Four legs, each splayed 20 degrees, carry a spraying drone on its skids, and its tank hangs from them in flight. Up the leg from the skid's axis, these neighbours have 20.1 mm seats: the skid's tee from 15 to 42 mm with a 3.2 mm cross hole at 30; a rung's tee centred at 137 with another; the tank's clamp centred at 357, with a slot 6.2 mm along the skid by 4.2 mm for an M4 bolt; and the body's socket from 467 to 510, with a 3.2 mm hole at 483. That last hole runs along the skid, the others inward; on one leg a plug holder also grips at 436 mm. A hard landing pushes up with 206 N at the skid while the tank pulls down with 125 N. Outdoors, among farm chemicals; 8,000 a year.

Because the leg leans, a landing bends it: 206 × sin 20° = 70 N acts across it at the skid. The weakest place is the tank bolt's slot at 357 mm, since it cuts the two walls that bending loads most. The moment there is 25 N m.

A 20 × 1.2 mm tube keeps about 185 mm³ at the slot, so the stress is near 135 MPa. 7075-T6 yields at more than three times that, which leaves something for a landing on one skid.

The tube is drawn, sawn to 495 mm, drilled in a jig and anodised. The slot starts as a drilled hole and is milled out to match the clamp's. The cross holes are 3.1 mm for M3 screws. The top one runs along the skid, so it lies near the neutral plane of the landing load. The plug holder needs no hole, so all four legs are alike.

The part in CadQuery (millimetres):

```python
"""Leg."""

from math import cos, radians
import cadquery as cq

ARM_Z = 530  # arm axes above the floor
FRAME_BOTTOM = -25
PAD_R = 15.5
SPLAY = 20
LEG_D = 20
LEG_WALL = 1.2
LEG_FULL = (ARM_Z + FRAME_BOTTOM - PAD_R) / cos(radians(SPLAY))  # to the frame's underside
LEG_START, LEG_END = 15, 510
LOW_RUNG = 137
HIGH_RUNG = 357
TEE_SCREW = 30
HANG_SLOT = (6.2, 4.2)  # through leg and clamp, along the skid: a pair takes up 2.2 either way in the distance of the tank's hanger inserts
FOOT_PIN = -38

tube = (
    cq.Workplane("XY", origin=(0, 0, LEG_START))
    .circle(LEG_D / 2)
    .circle(LEG_D / 2 - LEG_WALL)
    .extrude(LEG_END - LEG_START)
)

rung_holes = (
    cq.Workplane("YZ")
    .pushPoints([(0, TEE_SCREW), (0, LOW_RUNG)])
    .circle(3.1 / 2)
    .extrude(LEG_D, both=True)
)
foot_hole = (
    cq.Workplane("XZ")
    .center(0, LEG_FULL + FOOT_PIN)
    .circle(3.1 / 2)
    .extrude(LEG_D, both=True)
)
hang_slot = (
    cq.Workplane("YZ")
    .center(0, HIGH_RUNG)
    .slot2D(*HANG_SLOT)
    .extrude(LEG_D, both=True)
)

result = tube.cut(rung_holes).cut(foot_hole).cut(hang_slot)
```
